Between the roll gear of a robot's elbow and its hollow forearm sits this piece, 150 a year, which passes on 204 N m of torque and as much bending. Heights count from the gear's output face: 86 mm across, bore 62.6 mm, with 16 threads M4, 8 mm deep, on a 77 mm circle. In the bore, the gear's fixed cup ends 3 mm below that face, and mustn't be touched.

The forearm's socket is 92 mm wide and narrows from a height of 20 mm in a 90° cone to a floor at 30.5 mm. Eight 5.5 mm screw holes, evenly spaced, meet the cone squarely at a radius of 41 mm, midway between gear threads, and a 4.1 mm pin hole lies at a radius of 29 mm, at the same angle as one of these screw holes. A 15 mm cable tube ends inside the piece, under a 34 mm connector at a height of 8 mm with two M3 screws 27 mm apart. The forearm can't be reached from within.

The forearm can only be tightened from outside, so the screws must pull it onto the cone. Eight M5 at 7 kN press with 56 kN. With friction of 0.15 at a radius of 41 mm, that holds 340 N m against 204. In bending, 56 kN x 0.71 x 41 mm / 2 gives about 800 N m.

The piece is turned from 6061-T6 bar, then drilled, and tapped square to the cone. Aluminium needs long threads, so these are 19 mm deep and run between the gear's screws. Those 16 M4 screws seat 19 mm above the gear, which sinks their heads below the top face. The top ends at 30 mm, half a millimetre short of the socket's floor, so that the cone bears and not the face. A 44 mm recess gives room for connector and plug. The cable tube is pressed in from below up to a shoulder, and a 4 mm dowel sets the forearm's angle.

The model, in CadQuery:

```python
"""Forearm spigot."""

import math
import cadquery as cq

PITCH = {3: 0.5, 4: 0.7, 5: 0.8, 6: 1.0, 8: 1.25, 10: 1.5, 12: 1.75}
CLEARANCE = {3: 3.4, 4: 4.5, 5: 5.5, 6: 6.6, 8: 9, 10: 11}
CAP_HEAD = {3: (5.5, 2.5), 4: (7, 3), 5: (8.5, 4), 6: (10, 5), 8: (13, 6), 10: (16, 8)}  # ISO 4762: head, key
LEAD_IN = 0.5
DRILL_POINT = 140


class Drive:
    """One size of joint drive; z runs from the housing's end face toward the output."""

    def __init__(self, seat, flange_t, gear_h, spline_d, output, tube_d):
        self.seat = seat  # depth of the housing's shoulder
        self.flange_t = flange_t  # motor case flange, output flange
        self.gear_h = gear_h
        self.spline_d = spline_d
        self.output = output  # bolt circle, thread, screw length, count
        self.tube_d = tube_d

    gear_z = property(lambda s: s.flange_t - s.seat)
    output_z = property(lambda s: s.gear_z + s.gear_h)
    link_z = property(lambda s: s.output_z + s.flange_t)
    tube_top = property(lambda s: s.link_z + PILOT_H - TUBE_STOP)


MEDIUM = Drive(seat=12, flange_t=5, gear_h=34, spline_d=62, output=(77, 4, 20, 16), tube_d=15)
SPIGOT_H = 2
PILOT_PLAY = 0.06
CABLE_TUBE_WALL = 1
BEARING_GRIP = 0.011
PILOT_H, TUBE_STOP, PRESS_GRIP = 3, 1.5, 0.03
JOINT_SOCKET_PCD = 27
JOINT_SOCKET_THREAD = 6
SPIGOT_D, SPIGOT_T, SPIGOT_CONE, SPIGOT_BORE = 92, 30, 10, 44  # the piece ends in a cone of 90 degrees, on which the forearm seats
SPIGOT_GRIP, ROOT_THREAD = 19, 19  # under the heads of the gear's screws; of the slanted screws, which pass between them
ROOT_SCREWS = 8
ROOT_DOWEL = (4, 12, 29)


def circle_of(pcd, count, z=0, start=0):
    """Places on a bolt circle."""
    angles = [math.radians(start + 360 * k / count) for k in range(count)]
    return [cq.Location((pcd / 2 * math.cos(a), pcd / 2 * math.sin(a), z)) for a in angles]


def turned(profile):
    """Revolves a profile of (radius, z) about z."""
    return cq.Workplane("XZ").polyline(profile).close().revolve(360, (0, 0), (0, 1))


def cut_at(part, places, profile):
    tool = turned(profile).val()
    for place in places:
        part = part.cut(tool.moved(place))
    return part


def point_of(d, angle=DRILL_POINT):
    return d / 2 / math.tan(math.radians(angle / 2))


def tapped(part, places, m, depth):
    """Blind threads, drilled three pitches deeper."""
    core, floor = round(m - PITCH[m] + 0.01, 1), depth + 3 * PITCH[m]
    return cut_at(part, places, [(0, 0), (m / 2, 0), (m / 2, -depth), (core / 2, -depth), (core / 2, -floor), (0, -floor - point_of(core))])


SPIGOT_TOP = MEDIUM.output_z + SPIGOT_T


def root_screw_spots(out):
    """Square to the spigot's cone, and so far out from it."""
    middle = ((SPIGOT_D - SPIGOT_CONE) / 2, 0, SPIGOT_TOP - SPIGOT_CONE / 2)
    slanted = cq.Location(middle, (0, 1, 0), 45) * cq.Location((0, 0, out))
    return [cq.Location((0, 0, 0), (0, 0, 1), 360 * (k + 0.5) / ROOT_SCREWS) * slanted for k in range(ROOT_SCREWS)]


def make_forearm_spigot():
    """The output flange of the elbow's roll gear, whose output face is at z = 27. Eight slanted screws clamp the forearm on its cone with 56 kN, which holds 340 N m of torque and 800 N m of bending."""
    s, r, e = MEDIUM, (SPIGOT_D - PILOT_PLAY) / 2, LEAD_IN
    way, seat = s.tube_d / 2 - CABLE_TUBE_WALL, (s.tube_d + BEARING_GRIP - PRESS_GRIP) / 2
    spigot, bore = s.spline_d / 2 + 0.3 - PILOT_PLAY / 2, SPIGOT_BORE / 2
    bottom, floor = s.output_z - SPIGOT_H, s.link_z + PILOT_H

    part = turned([
        (way + e, floor), (way, floor - e),
        (way, s.tube_top), (seat, s.tube_top),
        (seat, bottom + e), (seat + e, bottom),
        (spigot - e, bottom), (spigot, bottom + e),
        (spigot, s.output_z),
        (r - e, s.output_z), (r, s.output_z + e),
        (r, SPIGOT_TOP - SPIGOT_CONE + PILOT_PLAY / 2), (SPIGOT_D / 2 - SPIGOT_CONE, SPIGOT_TOP),
        (bore + e, SPIGOT_TOP), (bore, SPIGOT_TOP - e),
        (bore, floor),
    ])

    # Clearance holes under each screw's seat, and room for its head above
    pcd, m, _, count = s.output
    hole, head = CLEARANCE[m] / 2, (CAP_HEAD[m][0] + 1) / 2
    part = cut_at(
        part,
        circle_of(pcd, count, s.output_z + SPIGOT_GRIP, 180 / count),
        [(0, SPIGOT_T), (head, SPIGOT_T), (head, 0), (hole, 0), (hole, -SPIGOT_GRIP), (0, -SPIGOT_GRIP)],
    )

    part = tapped(part, circle_of(JOINT_SOCKET_PCD, 2, floor, 90), 3, JOINT_SOCKET_THREAD)

    dowel_d, dowel_l, dowel_r = ROOT_DOWEL
    depth = dowel_l / 2 + 0.5
    part = cut_at(
        part,
        circle_of(2 * dowel_r, 1, SPIGOT_TOP, 180 / ROOT_SCREWS),
        [(0, 0), (dowel_d / 2, 0), (dowel_d / 2, -depth), (0, -depth - point_of(dowel_d))],
    )

    return tapped(part, root_screw_spots(1), 5, ROOT_THREAD + 1)


result = make_forearm_spigot()
```
